Please design the middle section of a servo motor's case. It holds the stator and joins the front and rear shields. Datum: motor axis and front joint.

- The shields' joint faces are 60 mm apart.
- Stator stack: 85 mm diameter, from 10 to 50 mm behind the front joint. Its end windings, 81 mm across, reach 5.5 mm further each way.
- Front shield: spigot 81.9 × 2 mm. Rear shield: spigot 85 × 2 mm.
- Four M4 tie screws run through at (±40, ±27).
- The front shield's M5 cap screws have 8.5 mm heads on its rear face at (±39.5, ±39.5). A key must reach them from behind.
- The motor passes through a 92 mm square window.

Peak torque is 7.8 N m. The stator's heat leaves through this part. Make 60 a year.

Heat and accurate bores point to aluminium, and 60 a year to milling from 6061 plate. Half of the outline and of the tie holes is cut from each end, which keeps the tools short. The outside is painted.

The outline is 91 mm square, to pass the window. Each corner is notched 12 mm with a 5.5 mm radius, which opens a straight path to the M5 heads.

From the rear, an 85.05 mm bore runs 50 mm deep to a shoulder, where the stack stops. Ahead of it the bore is 82 mm, which clears the windings and centres the front spigot. The rear spigot enters the stator's own bore, so one cut aligns both.

The stator is bonded in. Peak torque shears the glue at 7800 / (42.5 × π × 85 × 40) = 0.02 MPa. The wall at the flats is 3 mm. A 0.5 mm lead-in helps the stator start.

CAD program (FreeCAD, mm):

```python
"""Stator housing. The origin lies on the motor axis, 14 mm ahead of the front joint; z runs forward."""

import FreeCAD as App
import Part
from FreeCAD import Vector

CLEAR = {3: 3.4, 4: 4.5, 5: 5.5, 6: 6.6, 8: 9}
LEAD_IN = 0.5
MOTOR_SQ, MOTOR_NOTCH, NOTCH_R = 91, 12, 5.5
TIE_HOLES = [(x, y) for x in (-40, 40) for y in (-27, 27)]
SHIELD_Z = -14
HOUSING_Z = -74
STATOR_D = 85
STACK_Z = -64
STACK_L = 40
SHOULDER_D = 82
GLUE_GAP = 0.05


def turned(steps):
    """A round body through (diameter, z) points."""
    points = [Vector(d / 2, 0, z) for d, z in steps]
    profile = Part.Face(Part.makePolygon(points + points[:1]))
    return profile.revolve(Vector(0, 0, 0), Vector(0, 0, 1), 360)


def motor_block(z, length):
    """91 square, the corners notched for the key of the flange screws."""
    half = MOTOR_SQ / 2
    block = Part.makeBox(MOTOR_SQ, MOTOR_SQ, length, Vector(-half, -half, z))
    notches = [
        Part.makeBox(2 * MOTOR_NOTCH, 2 * MOTOR_NOTCH, length, Vector(x - MOTOR_NOTCH, y - MOTOR_NOTCH, z))
        for x in (-half, half)
        for y in (-half, half)
    ]
    block = block.cut(notches)

    def upright(shape):
        return [e for e in shape.Edges if abs(e.BoundBox.ZLength - length) < 0.01]

    def reach(edge):
        return max(abs(edge.CenterOfMass.x), abs(edge.CenterOfMass.y))

    block = block.makeFillet(NOTCH_R, [e for e in upright(block) if reach(e) < half - MOTOR_NOTCH + 0.1])
    return block.makeFillet(1, [e for e in upright(block) if reach(e) > half - 0.1])


def housing_block(bore):
    length = SHIELD_Z - HOUSING_Z
    holes = [Part.makeCylinder(bore / 2, length, Vector(0, 0, HOUSING_Z))]
    for x, y in TIE_HOLES:
        holes.append(Part.makeCylinder(CLEAR[4] / 2, length, Vector(x, y, HOUSING_Z)))
    return motor_block(HOUSING_Z, length).cut(holes)


seat, shoulder = STATOR_D + GLUE_GAP, STACK_Z + STACK_L
housing = housing_block(SHOULDER_D)
housing = housing.cut(turned([(0, HOUSING_Z), (seat + 2 * LEAD_IN, HOUSING_Z), (seat, HOUSING_Z + LEAD_IN), (seat, shoulder), (0, shoulder)]))

result = housing.removeSplitter()
Part.show(result)
```
